A cable harness rises through the middle of a robot's turning shoulder and has to leave it sideways, held firmly, before it loops to the arm. Origin: the upright axis, at the height of the deck; y points to the side where the harness leaves.

- Harness: 26 mm across, rises at y = 5.5 from a tube that ends 14 mm above the deck. It must not bend tighter than 78 mm radius.
- It is gripped by a bought M40 cable gland with a lock nut 46 mm across flats and 6 mm thick.
- Deck: milled flat from y = 77 out to a radius of 103 mm, with two M5 threads at x = ±9, y = 86.
- Pull from the loop, or from a person's hand: 100 N along y.
- Open to dust and water jets.
- 1,500 a year.

An angle with one bend carries the gland: a foot on the deck and an upright across the harness. It is laser-cut from 4 mm S235, bent and painted, with no tooling of its own.

The hole's height follows from the bend. The tube ends at 14 mm, so a hole centred 97 mm above the deck leaves 83 mm for the turn, enough for a radius of 82. The turn ends at y = 87.5, and the upright's outer face at 104 puts the nut just beyond it.

The gland hole is 40.5 mm. The upright is 58 mm wide, because the nut measures 53 mm over its corners, and its top corners are rounded by 25 mm.

A pull of 100 N at 97 mm bends the foot of the upright with 9,700 / (58 × 4² / 6) = 63 MPa, well within mild steel. The foot reaches in to y = 79, so both screws sit clear of the bend, and a key reaches them from above before the harness is laid.

The model, in CadQuery:

```python
"""Harness guide."""

import cadquery as cq

CLEARANCE = {3: 3.4, 4: 4.5, 5: 5.5, 6: 6.6, 8: 9, 10: 11}

GUIDE_TAPS = [(x, 86) for x in (-9, 9)]
GUIDE_SHEET, GUIDE_BEND, GUIDE_WIDE, GUIDE_FOOT, GUIDE_EYE, GUIDE_HIGH, GUIDE_ROUND = 4, 4, 58, (79, 104), 97, 126, 25  # harness guide
GLAND_THREAD = 40


def bent_angle(toe, heel, high, wide, t, r, corner):
    """A foot from toe to heel along y, and an upright with rounded corners."""
    return (
        cq.Workplane("YZ")
        .moveTo(toe, 0)
        .lineTo(heel - t - r, 0)
        .tangentArcPoint((heel, r + t), relative=False)
        .lineTo(heel, high)
        .lineTo(heel - t, high)
        .lineTo(heel - t, t + r)
        .tangentArcPoint((heel - t - r, t), relative=False)
        .lineTo(toe, t)
        .close()
        .extrude(wide / 2, both=True)
        .edges("|Y and >Z")
        .fillet(corner)
    )


foot_holes = cq.Workplane("XY").pushPoints(GUIDE_TAPS).circle(CLEARANCE[5] / 2).extrude(GUIDE_SHEET)
guide_hole = (
    cq.Workplane("XZ", origin=(0, GUIDE_FOOT[1], GUIDE_EYE))
    .circle((GLAND_THREAD + 0.5) / 2)
    .extrude(GUIDE_SHEET)
)

result = (
    bent_angle(*GUIDE_FOOT, GUIDE_HIGH, GUIDE_WIDE, GUIDE_SHEET, GUIDE_BEND, GUIDE_ROUND)
    .cut(foot_holes)
    .cut(guide_hole)
)
```
